The force sensor comes as a closed, calibrated unit, so its screws can't reach the robot's flange. Design the piece between them. Zero is the flange's face, down is negative, in mm.

Flange: rim 40 h8, standing 6 out of the gear housing above; four M5 on 31.5 at 45°, threads 13 deep; 5 mm pin hole at radius 15.75 on +X. A zero mark, 3 mm wide, sits on the rim at +Y, 3 above the face, and must stay visible.

Sensor: 88 across, with a 46 recess 2 deep in its top. Its four M4 screws come up from below at radius 38.5, ±65° and ±115° from +X, and there is a 3 mm pin hole at radius 38.5 on −X.

It carries a 5 kg tool, with 400 N and 8 N m at most. Dry indoor use; 500 a year.

Two screw circles that can't share one set of screws call for a plate that goes onto the flange first and then takes the sensor from below.

I turn it from 6061-T6 at the sensor's 88 mm. On top, a socket 4 mm deep fits over the 40 mm rim and centres the plate, with 2 mm left to the gear housing. Below, a 46 mm pilot 1.8 mm high centres the sensor. The M5 heads are sunk from this side on 4.5 mm of metal and end inside the pilot, so the sensor sits flat.

At the sensor's screws the plate is 12 mm thick, enough for M4 threads 8 mm deep. A 5 mm and a 3 mm pin hole set the angle. A notch 6.35 mm wide and 3.5 mm deep in the top edge shows the zero mark.

The model, in build123d:

```python
"""Sensor adapter."""

import math
from collections import namedtuple
from build123d import *

LEAD = 0.5  # lead-in chamfer
DRILL_POINT = 0.3  # of its diameter
PLAY = 0.04  # of a pilot in its seat
TIGHT = 0.02
PITCH = {2.5: 0.45, 3: 0.5, 4: 0.7, 5: 0.8, 6: 1, 8: 1, 10: 1, 12: 1, 16: 1.5, 20: 1.5, 25: 1.5, 36: 1.5, 40: 1.5}  # fine from M8 up
CLEAR = {2.5: 2.9, 3: 3.4, 4: 4.5, 5: 5.5, 6: 6.6, 12: 13.5}
SINK = {3: 6, 4: 8, 5: 9.5, 6: 11}
PZ = (0, 0, 1)
Holes = namedtuple("Holes", "kind d depth way spots through flat", defaults=[False, False])  # spots are the mouths; way leads into the metal; flat where the floor has no room for a drill's point


def tapped(m, depth, way, spots, through=False, flat=False):
    return Holes("tap", m, depth, way, spots, through, flat)


def drilled(d, depth, way, spots, through=True):
    return Holes("drill", d, depth, way, spots, through)


def reamed(d, depth, way, spots, through=False):
    return Holes("ream", d, depth, way, spots, through)


def sunk(d, depth, way, spots):
    """Counterbores and spot faces."""
    return Holes("sink", d, depth, way, spots)


def polar(r, angle, at=(0, 0)):
    return at[0] + r * math.cos(math.radians(angle)), at[1] + r * math.sin(math.radians(angle))


def circle_of(d, count, start=0, at=(0, 0)):
    return [polar(d / 2, start + 360 * k / count, at) for k in range(count)]


def both(*points):
    """The points and their mirror images across the first axis."""
    return [(a, side * b) for a, b in points for side in (1, -1)]


def on_z(z, points):
    return [(a, b, z) for a, b in points]


ISO_RIM = 40
ISO_PCD = 31.5
ISO_PIN = 5
ADAPTER_D, ADAPTER_T, ADAPTER_PILOT, ADAPTER_SOCKET = 88, 8, (46, 2), 4  # its socket centres it on the flange's rim, and its pilot centres the sensor
MARK_NOTCH = (6.35, 3.5)  # it leaves the flange's zero mark in sight: width, depth
SENSOR_SCREWS, SENSOR_PIN = both(polar(38.5, 65), polar(38.5, 115)), (-38.5, 0)  # they hold the closed sensor to the adapter, and are reached from below


def turned(profile):
    """A solid of revolution about Z through corners (r, z)."""
    return Solid.revolve(Face(Wire.make_polygon([(r, 0, z) for r, z in profile])), 360, Axis.Z)


def block(x0, x1, y0, y1, z0, z1):
    return Solid.make_box(x1 - x0, y1 - y0, z1 - z0, Plane((x0, y0, z0)))


def lathe(profile):
    """Revolves a profile into the piece being built."""
    revolve(Face(Wire.make_polygon([(r, 0, z) for r, z in profile])), Axis.Z)


def remove(*solids):
    add(list(solids), mode=Mode.SUBTRACT)


def full_depth(holes):
    """How deep the full size goes: a through hole runs out past the wall."""
    return holes.depth + holes.through * {"tap": 2 * PITCH.get(holes.d, 0), "drill": 0.5, "ream": 1}.get(holes.kind, 0)


def pilot_depth(holes):
    """How deep the drill goes under a tap or a reamer."""
    return full_depth(holes) + (2 * PITCH[holes.d] if holes.kind == "tap" else 1)


def pilot_size(holes):
    return holes.d - PITCH[holes.d] if holes.kind == "tap" else round(holes.d - (0.2 if holes.d < 13 else 0.5), 1)


def drill(*groups):
    """Cuts groups of holes into the piece being built."""
    for holes in groups:
        r, deep = holes.d / 2, full_depth(holes)
        profile = [(0, 0), (r + LEAD, 0), (r, LEAD)] if holes.kind == "bore" else [(0, 0), (r, 0)]
        profile += [(r, deep)]
        if holes.kind in ("tap", "ream"):
            profile += [(pilot_size(holes) / 2, deep), (pilot_size(holes) / 2, pilot_depth(holes))]
        tool = turned([*profile, (0, profile[-1][1] + DRILL_POINT * holes.d * (holes.kind == "mark"))])
        remove(*(Plane(spot, z_dir=holes.way).location * tool for spot in holes.spots))


def stepped(outside, inside, lead=LEAD):
    """A profile from (diameter, from z, to z) steps, top to bottom, with its outer corners chamfered."""
    corners = [(d / 2, z) for d, *zs in outside for z in zs] + [(d / 2, z) for d, *zs in inside[::-1] for z in zs[::-1]]
    profile = []
    for before, here, after in zip(corners[-1:] + corners, corners, corners[1:] + corners[:1]):
        a, b = Vector(before) - Vector(here), Vector(after) - Vector(here)
        if here[0] and a.cross(b).Z > 0 and min(a.length, b.length) >= 2 * lead:
            profile += [tuple(round(v, 4) for v in Vector(here) + w.normalized() * lead)[:2] for w in (a, b)]
        else:
            profile.append(here)
    return profile


ADAPTER_GRIP = 4.5
ADAPTER_END = 0.2 - ADAPTER_T - ADAPTER_PILOT[1]
ADAPTER_PROFILE = stepped([(ADAPTER_D, ADAPTER_SOCKET, -ADAPTER_T), (ADAPTER_PILOT[0] - PLAY, -ADAPTER_T, ADAPTER_END)], [(ISO_RIM + PLAY, ADAPTER_SOCKET, 0), (0, 0, ADAPTER_END)])
ADAPTER_HOLES = {"head seats": sunk(SINK[5], -ADAPTER_END - ADAPTER_GRIP, PZ, on_z(ADAPTER_END, circle_of(ISO_PCD, 4, 45))), "flange screws": drilled(CLEAR[5], ADAPTER_GRIP, PZ, on_z(-ADAPTER_GRIP, circle_of(ISO_PCD, 4, 45))),
                 "flange pin": reamed(ISO_PIN - TIGHT, -ADAPTER_END, PZ, [(ISO_PCD / 2, 0, ADAPTER_END)], True),
                 "sensor screws": tapped(4, 8, PZ, on_z(-ADAPTER_T, SENSOR_SCREWS)), "sensor pin": reamed(3 - TIGHT, 4, PZ, on_z(-ADAPTER_T, [SENSOR_PIN]))}

wide, deep = MARK_NOTCH
with BuildPart() as adapter:
    lathe(ADAPTER_PROFILE)
    remove(block(-wide / 2, wide / 2, 0, ADAPTER_D, ADAPTER_SOCKET - deep, ADAPTER_SOCKET))
    drill(*ADAPTER_HOLES.values())

result = adapter.part
```
